The last turning piece of a toy's planetary gearmotor collects the torque of three planets and hands it to the track axle.
- Datum: the case's output face, on the axis.
- The front wall is 2.0 mm thick with a 7.2 mm hole, in which the piece runs. Behind the wall it has a space 9.4 mm across, back to the planets at 6.2 mm.
- Three planets, 1.8 mm wide with 1.6 mm bores, turn on a 3.15 mm orbit.
- The previous stage's shaft ends in a 0.8 mm spindle, which reaches 0.7 mm forward of the 6.2 mm plane and needs a bearing.
- A cross axle, 4.75 mm across with 1.8 mm ribs, is pushed in by a child to 5.3 mm depth and must stay in.
- Torque is 12 mN m at 160 rpm, and 45 mN m stalled.
- 40,000 a year.

One acetal moulding does the work of carrier, bearing journal and axle socket. Acetal runs dry in the case and lets the planets turn on it.

The three posts are 1.5 mm thick. At stall each takes 45/(3 x 3.15) = 4.8 N about 1 mm above its root, which gives 14 MPa. A 0.15 mm fillet eases the root, and the tips have a lead-in for the planets.

The 7.0 mm journal runs in the front wall. Behind it the body widens to 8.4 mm, a shoulder that cannot pass the 7.2 mm hole, so pulling on the axle doesn't draw the piece out.

The cross socket is 5.3 mm deep and pinches one pair of rib tips by 0.03 mm; its other faces have play. A cone at the mouth guides the axle. Between socket and posts a 0.8 mm disc remains, with a 0.9 mm hole for the spindle.

The injection mould parts at the disc's face, with posts on one side and journal on the other.

The part in OpenSCAD (millimetres):

```openscad
// Output carrier. Its journal runs in the shell's front wall, and its shoulder keeps it in.
//
// z = 0 is the disc's face at the planets, 6.2 mm behind the case's output face; z points into the case.

$fn = 96;

PLAY = 0.1;  // general play; the journal's end stands this far inside the output face
AXLE_D = 4.75;  // cross axle
AXLE_RIB = 1.8;
AXLE_EASE = 0.06;  // room round an axle in a cross bore
BORE_CORNER_R = 0.15;
HUB_GRIP = 0.03;
LEAD_IN = 0.3;
SHELL_FRONT = 2.0;
MODULE = 0.3;
SUN_TEETH = 9;
PLANET_TEETH = 12;
PLANETS = 3;
ORBIT_R = MODULE * (SUN_TEETH + PLANET_TEETH) / 2;
PLANET_FACE = 1.8;
END_PLAY = 0.1;
DISC_T = 0.8;
DISC_D = 8.4;
PLANET_POST_D = 1.5;
RUN = 0.1;
SMALL_LEAD_IN = 0.15;
SPINDLE_D = 0.8;
OUTPUT_D = 7.0;
OUTPUT_DEPTH = 5.4;
RING_U = OUTPUT_DEPTH + DISC_T;
eps = 0.01;

// A solid of revolution about z from (radius, z) corners.
module turned(points) {
    rotate_extrude() polygon(points);
}

module rounded_rectangle(x, y, r) {
    offset(r = r) square([x - 2 * r, y - 2 * r], center = true);
}

// Two crossed slots that clear a cross axle's flanks; the flat ends of one pinch a pair of its round tips.
module cross_bore(grip) {
    rounded_rectangle(AXLE_D + 2 * AXLE_EASE, AXLE_RIB + AXLE_EASE, BORE_CORNER_R);
    rounded_rectangle(AXLE_RIB + AXLE_EASE, AXLE_D - grip, BORE_CORNER_R);
}

// The lead-in of a cross bore that runs up from z = 0.
module cross_mouth() {
    mouth = AXLE_D / 2 + LEAD_IN / 2;
    turned([[0, -eps], [mouth, -eps], [mouth, 0], [AXLE_RIB / 2, 2 * LEAD_IN], [0, 2 * LEAD_IN]]);
}

// A planet's post, with a rounded root and a lead-in.
module planet_post() {
    post = PLANET_POST_D / 2;
    top = PLANET_FACE + END_PLAY;
    root = post + SMALL_LEAD_IN;
    turned(concat(
        [[0, -eps], [root, -eps]],
        [for (i = [0:16]) let (a = 270 - 90 * i / 16)
            [root + SMALL_LEAD_IN * cos(a), SMALL_LEAD_IN + SMALL_LEAD_IN * sin(a)]],
        [[post, top - LEAD_IN], [post - SMALL_LEAD_IN, top], [0, top]]
    ));
}

// The spindle's bore through the disc, with a lead-in at z = 0.
module spindle_bore() {
    bore = (SPINDLE_D + RUN) / 2;
    turned([
        [0, eps], [bore + SMALL_LEAD_IN, eps], [bore + SMALL_LEAD_IN, 0],
        [bore, -SMALL_LEAD_IN], [bore, -DISC_T - eps], [0, -DISC_T - eps]
    ]);
}

face = PLAY - RING_U;
shoulder = SHELL_FRONT + 2 * PLAY - RING_U;
r = DISC_D / 2;

difference() {
    union() {
        // The disc below z = 0, and the journal below its shoulder.
        turned([
            [0, 0], [r, 0], [r, -DISC_T], [r - PLAY / 2, shoulder],
            [OUTPUT_D / 2, shoulder], [OUTPUT_D / 2, face], [0, face]
        ]);
        for (i = [0:PLANETS - 1])
            rotate([0, 0, i * 360 / PLANETS]) translate([ORBIT_R, 0, 0]) planet_post();
    }
    spindle_bore();
    translate([0, 0, face - eps])
        linear_extrude(height = OUTPUT_DEPTH - PLAY + eps) cross_bore(HUB_GRIP);
    translate([0, 0, face]) cross_mouth();
}
```
